- Carries a 0.21 kg scanning lidar in the nose of an indoor patrol robot, and props the middle of the nose flange against knocks.
- Datum: the top face of the robot's steel floor, straight under the lidar's axis.
- Lidar: its seat lies 36.6 mm above the datum, with four M3 screws on 69 mm across by 44 mm along.
- Floor: 3.4 mm sheet, part of a welded and painted frame; it ends 19 mm ahead of the datum. On it, 160 mm to each side of the middle, a rail of 25 mm square tube with a 2 mm wall runs rearward from 4 mm ahead of the datum.
- Nose flange: its inner face is 35.6 mm ahead at 10.6 mm up, and 39.0 mm ahead at 29.5 mm up.
- A 78 mm wide notch in the flange, centred, holds a beacon receiver 70 mm wide. Keep clear of both.
- Worst knock: 5.3 kN at its peak on the flange's middle, 40.6 mm up (80 kg at 1 m/s, stopped in 15 mm of rubber, which pushes back in step with its squeeze).
- 120 a year.

One folded bridge does both jobs. I cut it from 3.04 mm steel sheet, so that it can be welded to the floor and painted with the frame.

The legs stand 92 mm apart over their outsides. Their inner faces are then 43 mm from the middle, 4 mm outside the flange's notch and 8 mm clear of the receiver. The same width keeps the lidar's threads 3 mm away from the bends, which have a 4 mm inside radius. The M3 threads are cut straight into the sheet, about six turns each, so no nuts are needed underneath.

The legs' front edges are cut to the flange's lean and bear on it over 19 mm of height. Below that they slope back to the floor's front edge, where the weld begins. The bumper pushes 11 mm above the bearing edges, so in the worst knock the flange leans on their upper ends. Taken about the floor, each leg then holds 2.67 kN × 40.6 mm, or 108 N m. That bends its foot, 3.04 × 55 mm, at 71 MPa, under a third of the 235 MPa at which the steel yields.

The floor under the legs doesn't bear that knock. Both feet together turn it with 216 N m, and 3.4 mm sheet stays below its yield only if over 470 mm of its width shares the load. The legs stand 92 mm apart, so the floor would stay bent. A piece of the rails' tube must be welded from each leg's outside, flush with its rear end, across to the rail. It takes the leg's 108 N m in twist, at 51 MPa of shear, and the rail takes it in bending, at 83 MPa.

The model, in OpenSCAD:

```openscad
// Lidar bracket. Its legs also prop the middle of the nose flange of the tray, which is the robot's floor.
//
// The origin is the middle of the lidar's seat, 36.6 mm above the brief's datum; the nose points to -y.

$fn = 96;

eps = 0.01;
FAR = 700;
WALL = 3;
SKIRT_FRONT = [486, 158, -0.18];
LOW_LIDAR_Y = -436;
LOW_LIDAR_Z = 140;
SHEET = 3.04;
BEND_R = 4;
TRAY_Z = 100;
TRAY_T = 3.42;
TRAY_FRONT = -455;
TRAY_TOP = TRAY_Z + TRAY_T;
NOSE_WINDOW_Z = 112;
LOW_LIDAR = [60, 60, 46];
CASE_FLANGE = 9;

// How far a leaning wall stands from the middle at a height, or a wall parallel to it further in.
function reach(wall, z, inset = 0) =
    wall[0] - wall[2] * (z - wall[1]) - inset * norm([1, wall[2]]);

// A point of the legs' front edge, as [y, z], just behind the skirt and the tray's flange.
function front(z) =
    [-reach(SKIRT_FRONT, z, WALL + TRAY_T) - LOW_LIDAR_Y, z - LOW_LIDAR_Z];

// A rectangle about the y axis with its two upper corners rounded.
module arch(half, bottom, top, radius) {
    hull() {
        for (x = [-1, 1] * (half - radius))
            translate([x, top - radius]) circle(radius);
        translate([-half, bottom]) square([2 * half, 1]);
    }
}

// Sheet bent down at both sides, even about y = 0.
module folded(half, high, thickness, radius, width) {
    rotate([90, 0, 0])
        linear_extrude(width, center = true)
            difference() {
                arch(half, -high, 0, radius + thickness);
                arch(half - thickness, -high - eps, -thickness, radius);
            }
}

// Where the four M3 screws of a flanged unit stand.
module case_screws(size) {
    for (x = [-1, 1] * (size[0] + CASE_FLANGE) / 2, y = [-1, 1] * (size[1] - 16) / 2)
        translate([x, y, 0]) children();
}

half = LOW_LIDAR[0] / 2 + 16;
high = LOW_LIDAR_Z - TRAY_TOP;
head = front(LOW_LIDAR_Z - SHEET - BEND_R);
foot = front(NOSE_WINDOW_Z + 2);
toe = TRAY_FRONT - LOW_LIDAR_Y;

difference() {
    translate([0, -12, 0]) folded(half, high, SHEET, BEND_R, 96);
    rotate([90, 0, 90])
        linear_extrude(2 * FAR, center = true)
            polygon([[head[0], FAR], head, foot, [toe, -high], [toe, -FAR], [-FAR, -FAR], [-FAR, FAR]]);
    case_screws(LOW_LIDAR)
        translate([0, 0, -SHEET - eps]) cylinder(h = SHEET + 2 * eps, r = 1.5);  // M3
}
```
